Design the part that closes the back of a UPS battery cabinet and carries its breaker and two power ports. They are wired to it on the bench before it goes in.

Datum: middle of the plane where it seats; x across, z along the cabinet's height; mm.

- Seats: two flanges at the ends, x = ±36, from z = ±198 outward, with M4 threads at x = ±25, z = ±205.
- Room: x = -41.5 to 41.3, z = ±214.
- Breaker, inside: body 76 wide, boss 32 x 36 showing at z = -75, M3 threads at x = ±28.5, z = -49 and -101.
- Ports: 48 x 16, showing at z = 17 and -11, with 53 x 21 collars behind. A clamping plate inside has M3 threads at x = ±24, z = 40 and -34.
- Plugging in pushes a port with 100 N.
- Earth wires with M5 ring lugs join it inside at z = 100. Earth path to the case: 0.1 ohm at most.
- Silent cooling by natural draught, upright; IP20; 0 to 40 °C indoors.
- Quantity: 4,000 a year.

Plugging in sets the shape. The panel is held only at its ends, 410 mm apart, with the ports near the middle. Flat 1.2 mm sheet would bend by 100 x 410³ / (48 x 210,000 x 12) = 57 mm. An 18 mm lip along each long edge raises the second moment of area to about 2,600 mm⁴, even across a port window, and the same sum gives 0.3 mm.

It is cut and folded from galvanised steel, which suits 4,000 a year without press tools. I leave it unpainted, so the end seats and the M5 stud clinched in at z = 100 make bare earth contacts.

At 82.2 mm wide it has 0.6 mm of play in the case, and the breaker's 76 mm body fits between the lips. Windows are 0.5 mm larger than the boss and the ports. The port collars still overlap their edges by about 2 mm, so a pulled cable can't draw a port out.

Breaker and ports fill the middle, so eight vents go at each end: air enters low and leaves high. At 4 mm wide they keep fingers out.

CAD program (build123d, mm):

```python
"""Rear panel."""

from math import radians, tan
from build123d import *

SIDES = (-1, 1)
X = Vector(1, 0, 0)
Y = Vector(0, 1, 0)
WIDTH = 85
HEIGHT = 430
THICK = 1.2
THIN = 1.0
FLOOR_X = WIDTH / 2 - THICK
COVER_PLAY = 0.2  # between the case's cover and each end wall inside it
WALL_Z = HEIGHT / 2 - THIN - COVER_PLAY - THICK  # inner face of those end walls
PANEL_LIP = 18
CLEAR = {3: 3.4, 4: 4.5, 5: 5.5, 6: 6.6}  # ISO 273
REAR_SCREWS = [(a * 25, b * 205) for a in SIDES for b in SIDES]
VENT, VENT_PITCH = (44, 4), 10
REAR_VENTS = [(-190, 8), (120, 8)]
PLAY = 0.5
BREAKER_Z = -75
BREAKER_BOSS = (32, 36)
BREAKER_POLE_X = [(i - 1.5) * 19 for i in range(4)]  # the breaker's screws line up with its outer poles
BREAKER_SCREWS = [(a * BREAKER_POLE_X[-1], b * 26) for a in SIDES for b in SIDES]
PORTS_Z = 3
PORT_PITCH = 28
PORT = (48, 16)
PORT_Z = [PORTS_Z + s * PORT_PITCH / 2 for s in SIDES]
PORT_SCREWS = [(a * 24, b * 37) for a in SIDES for b in SIDES]
EARTH_Z = 100
EARTH_D = 5
PANEL_SCREWS = [(x, PORTS_Z + z) for x, z in PORT_SCREWS] + [(x, BREAKER_Z + z) for x, z in BREAKER_SCREWS]
PANEL_WINDOWS = [(BREAKER_BOSS, BREAKER_Z)] + [(PORT, z) for z in PORT_Z]


def across(size, middle=0):
    return middle - size / 2, middle + size / 2


def slab(xs, ys, zs, mode=Mode.ADD):
    """A box between limits, in the open builder."""
    with Locations(tuple(sum(span) / 2 for span in (xs, ys, zs))):
        Box(*(abs(b - a) for a, b in (xs, ys, zs)), mode=mode)


def rod(at, way, d, length, mode=Mode.ADD):
    """A cylinder from a point, in the open builder."""
    with Locations(Plane(at, z_dir=way)):
        Cylinder(d / 2, length, align=(Align.CENTER, Align.CENTER, Align.MIN), mode=mode)


def holes(points, way, d, depth):
    for at in points:
        rod(at, way, d, depth, Mode.SUBTRACT)


def flange(heel, back, up, width, height, t, angle=90):
    """A bend of inner radius t, and its flange. heel: the middle of the outer corner; back: toward the parent face."""
    start = setback(t, angle)
    out, inward = (way.rotate(Axis.Z, -angle) for way in (-X, t * Y))
    with BuildSketch(Plane(heel, x_dir=back, z_dir=back.cross(up))) as section:
        with BuildLine():
            Polyline(start * out, height * out, height * out + inward, start * out + inward)
            RadiusArc(start * out + inward, (start, t), -t)
            Line((start, t), (start, 0))
            RadiusArc((start, 0), start * out, 2 * t)
        make_face()
    extrude(section.sketch, width / 2, both=True)


def setback(t, angle):
    """From a bend's heel to where the flat begins."""
    return 2 * t * tan(radians(angle / 2))


def vents(banks):
    with BuildSketch(Plane.XZ) as slots:
        with Locations(*((0, z + i * VENT_PITCH) for z, count in banks for i in range(count))):
            SlotOverall(*VENT)
    extrude(slots.sketch, THICK, dir=Y, mode=Mode.SUBTRACT)


edge = FLOOR_X - 0.2
with BuildPart() as panel:
    slab(across(2 * edge - 4 * THICK), (0, THICK), across(2 * WALL_Z))
    for s in SIDES:
        flange((s * edge, THICK, 0), -s * X, -Y, 2 * (WALL_Z - 2 * THICK), PANEL_LIP, THICK)
    holes([(x, 0, z) for x, z in REAR_SCREWS], Y, CLEAR[4], THICK)
    holes([(x, 0, z) for x, z in PANEL_SCREWS], Y, CLEAR[3], THICK)
    holes([(0, 0, EARTH_Z)], Y, EARTH_D, THICK)
    for (wide, high), z in PANEL_WINDOWS:
        slab(across(wide + PLAY), (0, THICK), across(high + PLAY, z), Mode.SUBTRACT)
    vents(REAR_VENTS)

result = panel.part
```
